The body of a 2.5 kW servo motor runs along the shaft axis from z = 0 in front to z = 138 mm, grips a steel stator core 92.15 mm across from z = 25.5 to 123.5, and centres a bracket at each end on a register 92.47 mm across and 4.5 mm deep, with four M5 screws on a 105 mm circle at 32.5° from horizontal and every 90°. On top, 51.5 mm above the axis, sits a 43 mm square connector box with four M3 screws on a 27 mm square centred at z = 115.5; a 13.8 × 7.8 mm grommet for the leads enters it at z = 129. Under the box, an M4 earth screw sits on the centre line at z = 113.5; a 3 mm pin at z = 115.5, 75° from horizontal, guides the core by a 3.2 mm keyway, and a second, 16 mm to the other side at z = 125.3, stands behind the core. The front bracket is 100 mm square, with mounting screws on a 115 mm circle at 45° reached from behind; the body takes 23.9 N m, sheds 175 W at about 105 °C, keeps out water, and is needed 10,000 times a year.

The section is the same all along, so I extrude it in 6063-T6, which also conducts heat well. One boring pass cuts both 92.5 mm registers and the 92 mm stator seat, so they share an axis. The 0.15 mm of interference outlasts the extra growth of aluminium at 105 °C, about 0.09 mm. A 91 mm ridge in front stops the core.

Sixteen grooves, 4 mm wide, add cooling surface and leave at least 2.9 mm of wall over the core. Each side keeps one place solid for an M5 thread. The corners are relieved, leaving over 7 mm from each mounting screw's centre for its head and key.

A raised pad, 44 mm wide, gives the box a flat seat. The M3 holes are blind and flat-bottomed, with 1 mm left above the bore. The lead window, an earth screw hole and two 3 mm pin holes go right through, but all lie under the box, within the outline of its gasket.

The part in build123d (millimetres):

```python
"""Frame.

Z runs to the rear from the frame's front end, and Y is up; angles run anticlockwise, seen from behind.
Every ..._AT, and STOP_PIN, counts from the front bracket's mounting face, 10 mm ahead of z = 0.
"""

import math
from build123d import *

FLANGE = 100
FLANGE_T = 10
FRAME_AT = FLANGE_T
BRACKET_AT = 148
BOX_AT = 125.5
STACK_AT, STACK = 35.5, 98
PITCH = {2.5: 0.45, 3: 0.5, 4: 0.7, 5: 0.8, 6: 1}
TAP_DRILL = {2.5: 2.05, 3: 2.5, 4: 3.3, 5: 4.2, 6: 5}
DRILL_POINT = 140
TIE_PCD = 105
TIE_ANGLE = 32.5
REGISTER_D = 92.5
REGISTER_H = 4.5
FRAME_L = BRACKET_AT - FRAME_AT
SIDE_W, RING_D, PAD_W, PAD_H = 66, 99, 44, 1.5
GROOVE_W, GROOVES = 4, ((21, 5), (14, 3), (-14, 3), (-21, 5), (-28, 8.5))  # place across the side, depth
PAD_TOP = FLANGE / 2 + PAD_H
EXTRUDED_BORE = 90
STOP_D = 91
STATOR_D = 92
TIE_THREAD = 13.5
WINDOW_AT, WINDOW, WINDOW_R = 139, (14, 8), 3.5  # for the phase leads
EARTH_AT = (123.5, 0)
DOWEL, DOWEL_ANGLE, DOWEL_TIP = (3, 8), 75, 44.7  # guides the stator into the hot frame; it lies inside the box's seal
STOP_PIN = (STACK_AT + STACK + DOWEL[0] / 2 + 0.3, -16)
BOX_THREAD = 5.3
POWER_HOLES = 27
ON_FLOOR = (Align.CENTER, Align.CENTER, Align.MIN)


def slope(height, degrees):
    return height * math.tan(math.radians(degrees))


def polar(radius, degrees):
    return radius * math.cos(math.radians(degrees)), radius * math.sin(math.radians(degrees))


def bolt_circle(diameter, count, start):
    return [polar(diameter / 2, start + 360 * k / count) for k in range(count)]


def square(pitch, x=0, y=0):
    return [(x + i * pitch / 2, y + j * pitch / 2) for i, j in ((1, 1), (-1, 1), (-1, -1), (1, -1))]


TIES = bolt_circle(TIE_PCD, 4, TIE_ANGLE)


def rounded_outline(corners, plane=Plane.XY):
    """A face through (x, y) corners; a third number is a corner's radius."""
    with BuildSketch(plane) as outline:
        Polygon(*[c[:2] for c in corners], align=None)
        for radius in sorted({c[2] for c in corners if len(c) > 2}):
            spots = [Vector(c[:2]) for c in corners if c[2:] == (radius,)]
            fillet([v for v in outline.vertices() if any((Vector(v) - s).length < 1e-4 for s in spots)], radius)
    return outline.sketch


def half_section(points):
    """A profile of (radius, z), to be revolved about Z."""
    return rounded_outline(points, Plane.XZ)


def drill_depth(size, thread):
    """Depth of the tap drill's full diameter under a blind thread."""
    return thread + 1.6 * PITCH[size]


def tapped_hole(size, thread, flat=False):
    """A blind tapped hole that goes down from z = 0."""
    core, depth = TAP_DRILL[size] / 2, drill_depth(size, thread)
    point = 0 if flat else slope(core, 90 - DRILL_POINT / 2)
    with BuildPart() as hole:
        revolve(half_section([(0, 0), (size / 2, 0), (size / 2, -thread), (core, -thread), (core, -depth), (0, -depth - point)]), Axis.Z)
    return hole.part


def body_outline(corner):
    """The square with relieved corners and the raised top pad, which frame and rear bracket share."""
    with BuildSketch() as outline:
        Rectangle(FLANGE, SIDE_W)
        Rectangle(SIDE_W, FLANGE)
        Circle(RING_D / 2)
        fillet([v for v in outline.vertices() if Vector(v).length < RING_D / 2 + 0.1], 2)
        fillet([v for v in outline.vertices() if Vector(v).length > RING_D / 2 + 8], corner)
        with Locations((0, FLANGE / 2)):
            Rectangle(PAD_W, 2 * PAD_H)
        fillet([v for v in outline.vertices() if abs(abs(v.X) - PAD_W / 2) < 0.01], 0.6)
    return outline.sketch


def frame_section():
    """The extruded section: five cooling grooves on each side and below, one beside the pad."""
    with BuildSketch() as section:
        add(body_outline(1.5))
        mouths = []
        for side in (0, 90, 180, 270):
            for across, depth in GROOVES[-1:] if side == 90 else GROOVES:
                with Locations(Rot(0, 0, side) * Pos(FLANGE / 2, across)):
                    SlotOverall(2 * depth, GROOVE_W, mode=Mode.SUBTRACT)
                mouths += [Vector(FLANGE / 2, across + way * GROOVE_W / 2).rotate(Axis.Z, side) for way in (1, -1)]
        fillet([v for v in section.vertices() if any((Vector(v) - m).length < 1e-4 for m in mouths)], 0.6)
        Circle(EXTRUDED_BORE / 2, mode=Mode.SUBTRACT)
    return section.sketch


def register_bore(end, way):
    return [(REGISTER_D / 2 + 0.35, end), (REGISTER_D / 2, end + way * 0.8), (REGISTER_D / 2, end + way * (REGISTER_H + 0.5))]


FRAME_BORE = [*register_bore(FRAME_L, -1), (STATOR_D / 2, FRAME_L - REGISTER_H - 1.5), (STATOR_D / 2, STACK_AT - FRAME_AT), (STOP_D / 2, STACK_AT - FRAME_AT - 1),
              (STOP_D / 2, REGISTER_H + 3.5), *register_bore(0, 1)[::-1]]
DOWEL_WAY = Plane((*polar(DOWEL_TIP, DOWEL_ANGLE), 0), x_dir=(0, 0, 1), z_dir=(*polar(1, DOWEL_ANGLE), 0)).location

top = Plane((0, PAD_TOP, -FRAME_AT), x_dir=(0, 0, 1), z_dir=(0, 1, 0))
with BuildPart() as frame:
    extrude(frame_section(), FRAME_L)
    revolve(half_section([(0, FRAME_L), *FRAME_BORE, (0, 0)]), Axis.Z, mode=Mode.SUBTRACT)
    with Locations(*[Plane((x, y, z), z_dir=(0, 0, way)) for x, y in TIES for z, way in ((0, -1), (FRAME_L, 1))]):
        add(tapped_hole(5, TIE_THREAD), mode=Mode.SUBTRACT)
    with BuildSketch(top), Locations((WINDOW_AT, 0)):
        RectangleRounded(WINDOW[1], WINDOW[0], WINDOW_R)
    extrude(amount=-10, mode=Mode.SUBTRACT)
    with Locations(top):
        with Locations(*square(POWER_HOLES, BOX_AT)):
            add(tapped_hole(3, BOX_THREAD, flat=True), mode=Mode.SUBTRACT)
        with Locations(EARTH_AT):
            Hole(2, depth=10)
        with Locations(STOP_PIN):
            Hole(DOWEL[0] / 2, depth=12)
    with Locations((0, 0, BOX_AT - FRAME_AT)), Locations(DOWEL_WAY):
        Cylinder(DOWEL[0] / 2, 2 * DOWEL[1], align=ON_FLOOR, mode=Mode.SUBTRACT)

result = frame.part
```
